- Sits behind an access opening in a robot's 1.5 mm steel side cover, and holds the hatch flush with the cover's outside. It is welded to the cover's inside before both are painted.
- Datum: the opening's centre. The opening is 254 × 113 mm with 8 mm corner radii. The hatch is 253 × 112 mm and 1.5 mm thick.
- Four M5 screws come through the hatch from outside, 235 × 96 mm apart, and are undone often.
- A half-round notch for prising the hatch out reaches 5 mm above the opening; dust must not get in through it.
- The cover bends inward 13 mm above the opening.
- A hand must still pass through.
- One per robot: 150 a year.

Hatch and cover are equally thick, so a flat ring behind the cover brings the hatch flush by itself. No joggle or bend is needed: the frame is 2.5 mm DC01 sheet, laser-cut and finished with the cover's paint.

Outside it measures 284 × 131 mm. That laps the cover by 15 mm at the ends and 9 mm above and below. The 9 mm closes the 5 mm notch from behind, and stays clear of the bend at 13 mm.

The inner opening is 214 × 83 mm, enough for a flat hand. It leaves a ledge 15 to 20 mm wide behind the hatch's edge, on which the hatch rests and in which the screws end.

Threads cut in 2.5 mm sheet would soon wear out under frequent use. The four 6.4 mm holes take pressed-in M5 nuts instead, which stay in place when the hatch is off.

The part in CadQuery (millimetres):

```python
"""Hatch frame."""

import cadquery as cq

HATCH_L = 254
HATCH_H = 113
HATCH_SCREWS = (235, 96)
SKIRT_T = 2.5
CLINCH = {3: (4.2, 6.3, 1.5), 4: (5.4, 7.9, 2), 5: (6.4, 8.7, 2), 6: (8.7, 11, 4)}  # hole, body, height

size = (HATCH_L + 30, HATCH_H + 18)
t = SKIRT_T
radius = 6
d = CLINCH[5][0]
opening = (HATCH_L - 40, HATCH_H - 30)

frame = cq.Workplane("XY").rect(*size).extrude(t).edges("|Z").fillet(radius)
window = cq.Workplane("XY").rect(*opening).extrude(t).edges("|Z").fillet(1)
screws = cq.Workplane("XY").rarray(*HATCH_SCREWS, 2, 2).circle(d / 2).extrude(t)

result = frame.cut(window).cut(screws)
```
